A hand-set thumb joint is held by friction. A stack of disc springs pushes a phenolic lining against a fixed arm, while the shaft in the middle turns with the thumb. This part lies between springs and lining. It must turn with the shaft, so that the springs, which turn too, rub on nothing.

All sizes are measured across the shaft's axis, in mm:
- shaft 3.96 across, with two flats 3.3 apart
- lining 4.1 inside, 7.6 outside
- springs 4.2 inside, 8.0 outside, pressing with 630 N
- surrounding bore 8.4

Along the shaft, 0.91 mm is left between lining and springs when these are pressed to 630 N. A thinner or thicker washer would change that force.

The lining drags on it with about 0.55 N m whenever the thumb is turned, through 95° and back. The place can get damp from sweat. The maker needs 300 a year.

The washer's hole does the keying. It is 4.1 mm across its round parts and 3.38 across two flats, so it slides over the shaft with 0.08 mm of play and then turns with it. The 0.55 N m of drag then goes through these flats and not through the springs. At each change of direction the shaft turns about 4° before the flats take hold, and over that short way the springs do slip: about 0.16 mm at their inner edge, against 3.5 mm over the full 95° if there were no flats. So as drawn the washer misses the need that they rub on nothing. To meet it, the play must go: the hole has to be cut a little narrow across its flats and filed to its own shaft, until the washer still slides but has no shake, and the file's burr stoned off.

Its outside is 8.0 mm. That covers the lining's 7.6 and the full rim of the springs, and leaves 0.2 mm all round in the bore.

The springs press along narrow rings with 630 N, and the flats take their torque on short edges. Both call for hard material, and damp calls for stainless, so the washer is 301 spring steel, from 0.91 mm sheet.

A flat outline with a shaped hole is laser work; 300 a year wouldn't repay a stamping die. Tumbling takes off the burr that would otherwise score the lining.

The model, in CadQuery:

```python
"""Keyed washer."""

import cadquery as cq

SHANK_D = 4
KEYED_T, KEYED_D, SHANK_FLATS = 0.91, 8, 3.3  # washer that turns with the shaft, to spare the springs from rubbing

hole = (
    cq.Workplane("XY")
    .circle(SHANK_D / 2 + 0.05)
    .extrude(KEYED_T)
    .intersect(cq.Workplane("XY").rect(SHANK_FLATS + 0.08, KEYED_D).extrude(KEYED_T))
)
washer = cq.Workplane("XY").circle(KEYED_D / 2).extrude(KEYED_T).cut(hole)

result = washer
```
